Hold a small brushed motor against the wall of a gearbox, so that it can neither turn nor back away. Measure from the motor's front face, along its axis.

- The can is 24.2 mm across with two flats 18.3 mm apart, and 30.8 mm long. Its last 6 mm are 0.5 mm smaller all round.
- A round boss of 8 mm stands out at the rear end. Two terminals, 3.5 mm long, lie 8.1 mm to each side of the axis, parallel to the flats; wires are soldered to them.
- The gearbox already centres the motor's front.
- Two posts, 5.6 mm across with pilots for 2.6 mm tapping screws, end 8 mm behind the front face, 14.6 mm from the axis, beside the flats.
- The motor's torque reaches about 6 mN m; it gets warm.
- 300,000 a year.

A cup over the motor does it with two screws. Its flats stop the motor from turning, and its floor bears on the motor's end. The load is tiny, so ABS will do.

The pocket follows the can with 0.3 mm of play at the mouth. Draft of 0.6° narrows that to 0.12 mm where the full can ends, so the motor goes in easily and sits firmly. Walls are about 1.7 mm, and the floor 1.6 mm.

A slot of 19.6 x 8.6 mm in the floor passes the boss and both terminals, so wires can be soldered on first. Two ears, 7 mm wide and 2 mm thick, lie on the posts beside the flats, where the cup is narrowest. The inside corners at their feet are rounded by 0.6 mm.

CAD program (CadQuery, mm):

```python
"""Motor cap. Holds a 280 motor to the gearbox by its flats and its end."""

import math
import cadquery as cq

WALL = 2
CORNER, ROOT = 1, 0.6  # inside radii: where two walls meet, and at the foot of a rib or boss
CLEAR = 2.9
MOTOR_280 = dict(d=24.2, flats=18.3, body=30.8, cap=6, tabs=3.5, boss=8, boss_h=2, shaft=10)
CAP_SCREWS, CAP_FOOT = 14.6, 8


def can(plane, size, play=0):
    r, flat = size["d"] / 2 + play, size["flats"] / 2 + play
    x = math.sqrt(r * r - flat * flat)
    return (
        plane.moveTo(x, -flat)
        .threePointArc((r, 0), (x, flat))
        .lineTo(-x, flat)
        .threePointArc((-r, 0), (-x, -flat))
        .close()
    )


def tray(size, play, mouth, floor, r=CORNER, draft=0.6):
    """A drafted body, rounded along its floor and up its corners."""
    narrowing = (mouth - floor) * math.tan(math.radians(draft))
    outline = can(cq.Workplane("XY", origin=(0, 0, mouth)), size, play)
    body = can(outline.workplane(offset=floor - mouth), size, play - narrowing).loft(ruled=True)
    return body.edges("not >Z").fillet(r)


ears, end = [(0, CAP_SCREWS), (0, -CAP_SCREWS)], MOTOR_280["body"]
foot = cq.Workplane("XY", origin=(0, 0, -CAP_FOOT))

cap = tray(MOTOR_280, 2, -CAP_FOOT, -end - 1.6, CORNER + 1.6)
cap = cap.union(foot.slot2D(2 * CAP_SCREWS + 7, 7, 90).extrude(-WALL))

# the hollow edges where the ears meet the flats
side = MOTOR_280["flats"] / 2 + 2
cap = (
    cap.edges()
    .filter(
        lambda e: abs(abs(e.Center().y) - side) < 0.1
        and -CAP_FOOT - WALL - 0.1 < e.Center().z < -CAP_FOOT - 0.5
    )
    .fillet(ROOT)
)

cap = cap.cut(tray(MOTOR_280, 0.3, -CAP_FOOT, -end))
cap = cap.cut(cq.Workplane("XY", origin=(0, 0, -20)).slot2D(11 + 8.6, 8.6).extrude(-20))
cap = cap.copyWorkplane(foot).pushPoints(ears).hole(CLEAR)

result = cap
```
